Each drive wheel of a small truck is turned by a roller chain. This part takes the chain's pull into the wheel hub.

- Chain: 06B-1, pitch 9.525 mm, rollers 6.35 mm, 5.72 mm between inner plates.
- The driving sprocket has 17 teeth and turns at 60 rpm; the wheel must turn at 37 to 39 rpm.
- Hub: flat face 70 mm across, with four M5 threads on a 58 mm circle.
- A 6204 bearing (47 mm outside) lies flush with that face and must be kept in. Its inner ring, and the 28 mm axle shoulder against it, stand still.
- The fixed frame is 11 mm from the hub's face.
- Torque: 23 N·m driving, 104 N·m in an emergency stop.
- Greased, with floor dust. 400 a year.

60 × 17 / 27 = 37.8 rpm, so it has 27 teeth; 26 or 28 would miss the band. The pitch circle is 82 mm across, and the hard stop pulls the chain with 104 / 0.041 = 2.5 kN.

The sprocket is a flat disc 5 thick, which runs freely between the chain's 5.72 mm plates. Screwed to the hub, it leaves 6 mm to the frame, enough for low button heads. In the stop each of the four screws takes 900 N from the torque and about 630 N from the chain's pull.

The 41 bore does a second job. It overlaps the bearing's outer ring by 3 mm all round and so keeps it in, and it clears the fixed axle by 6.5 mm.

C45 resists wear on the teeth. With no hub of its own, the whole disc can be laser-cut from plate, teeth included, then tumbled and blackened.

The tooth outline must change before it is cut. As drawn, the flanks are straight and the roller seat spans 139.8°; ISO 606 has curved flanks and allows at most 140° − 90° / 27 = 136.7°. The laser should follow the standard's form.

CAD program (CadQuery, mm):

```python
"""Wheel sprocket. z runs outward along the axle from the truck's middle; the face at z = 109 lies on the hub."""

from math import acos, cos, pi, sin
import cadquery as cq

SHOULDER_D = 41
SPROCKET_Y = 104
SPROCKET_T = 5
SPROCKET_CIRCLE = 29
CHAIN_PITCH, TEETH = 9.525, (17, 27)  # ISO 606 chain 06B-1, 46 links
PITCH_R = [CHAIN_PITCH / 2 / sin(pi / n) for n in TEETH]


def teeth(k):
    """Straight-flanked teeth for rollers of 6.35."""
    # One tooth gap about its roller centre, +x outward: a round root
    # with flanks tangent to it, open past the tips
    root_r, gap_x = 3.25, 4
    normal = acos((root_r - 6) / 8)
    root_x, root_y = root_r * cos(normal), root_r * sin(normal)
    gap_y = (root_r - gap_x * cos(normal)) / sin(normal)
    gap = (
        cq.Workplane("XY")
        .moveTo(root_x, root_y)
        .threePointArc((-root_r, 0), (root_x, -root_y))
        .lineTo(gap_x, -gap_y)
        .lineTo(gap_x, gap_y)
        .close()
        .extrude(SPROCKET_T)
        .val()
    )
    return (
        cq.Workplane("XY", origin=(0, 0, SPROCKET_Y))
        .circle(PITCH_R[k] + 2.6)
        .extrude(SPROCKET_T)
        .polarArray(PITCH_R[k], 0, 360, TEETH[k])
        .eachpoint(lambda loc: gap.moved(loc), combine="cut")
    )


holes = (
    cq.Workplane("XY", origin=(0, 0, SPROCKET_Y))
    .circle(SHOULDER_D / 2)
    .polarArray(SPROCKET_CIRCLE, 45, 360, 4)
    .circle(5.5 / 2)
    .extrude(SPROCKET_T)
)

result = teeth(1).cut(holes)
```
